This is the shaft of the slower of two upright rollers that stretch film in a pallet wrapper. All heights are from the middle of the film. Two steel discs with 30.4 mm bores, centred 253 mm above and below, are welded to it and carry the roller's tube. It runs in two 6005 bearings (25 × 47 × 12 mm): the lower one's upper face is at −277.5 mm and locates the shaft, while the upper one's lower face is at +276 mm and floats in its seat. Above them a gear with a 20 mm keyed bore, 12 mm thick, sits from +305.5 mm and must be removable. The gear brings up to 38 N m at about 100 rpm. 200 a year, in a dusty warehouse.

The discs want 30 mm, the bearings 25 and the gear 20, so the shaft steps down from the middle and everything slides on from its ends. S355 is chosen because the discs are welded to it; it is turned from bright bar, 607.5 mm long.

The bearing seats are 25.01 mm, a light press fit, and the 30 mm body's ends form the shoulders at −277.5 and +276.

At the gear, 38 N m twists the 20 mm section to about 24 MPa. A 6 mm key takes the torque. Its keyway runs 3 mm into the 25 mm seat, the cutter's radius, so a square-ended key bears over the gear's full thickness.

The gear stands on the step at +305.5. The shaft ends 0.5 mm below the gear's top, so that a washer and an M8 screw in the end clamp the gear and not the shaft.

CAD program (OpenSCAD, mm):

```openscad
// Slow shaft.

$fn = 96;

PITCH = 1.25;  // M8
BASE_Z = 64;
PLATE_T = 8;
PLATE_Z = 657;
BASE_TOP = BASE_Z + PLATE_T;
MID_Z = (BASE_TOP + PLATE_Z) / 2;
GEAR_W = 12;
GEAR_Z = 670;
SEAT_H = 15;
END_FLOAT = 1.5;

// Outline of a blind tapped hole, from its mouth down to the drill's point.
function tapped(d, mouth, end) =
    let (core = round((d - PITCH + 0.01) * 10) / 20, floor_z = end - 3 * PITCH)
    [[d / 2, mouth], [d / 2, end], [core, end], [core, floor_z], [0, floor_z - core * tan(31)]];

// A DIN 6885 keyway on +x of a shaft of radius r.
module keyway(width, depth, r, z0, z1) {
    hull()
        for (z = [z0 + width / 2, z1 - width / 2])
            translate([r - depth, 0, z])
                rotate([0, 90, 0])
                    cylinder(d = width, h = depth + 1);
}

SHOULDER = PLATE_Z - SEAT_H - MID_Z;  // roller shafts are drawn about the middle of the film
GEAR_SEAT = GEAR_Z - MID_Z;
SLOW_KEY = [GEAR_SEAT, GEAR_SEAT + GEAR_W - 0.2];
SLOW_KEYWAY = [SLOW_KEY[0] - 3, SLOW_KEY[1] + 4];
JOURNAL_R = 12.505;  // k5 for a 6005
JOURNAL_CHAMFER = 0.8;
ROLLER_SHAFT = [
    [0, -SHOULDER - 13],
    [JOURNAL_R - JOURNAL_CHAMFER, -SHOULDER - 13],
    [JOURNAL_R, -SHOULDER - 13 + JOURNAL_CHAMFER],
    [JOURNAL_R, -SHOULDER],
    [15, -SHOULDER],
    [15, SHOULDER - END_FLOAT],
    [JOURNAL_R, SHOULDER - END_FLOAT],
    [JOURNAL_R, GEAR_SEAT - JOURNAL_CHAMFER],
    [JOURNAL_R - JOURNAL_CHAMFER, GEAR_SEAT]
];

GEAR_R = 9.97;
END_CHAMFER = 0.5;
end = GEAR_SEAT + GEAR_W - 0.5;

difference() {
    rotate_extrude()
        polygon(concat(
            ROLLER_SHAFT,
            [
                [GEAR_R, GEAR_SEAT],
                [GEAR_R, end - END_CHAMFER],
                [GEAR_R - END_CHAMFER, end]
            ],
            tapped(8, end, end - 18)
        ));
    keyway(6, 6, 12.5, SLOW_KEYWAY[0], SLOW_KEYWAY[1]);
}
```
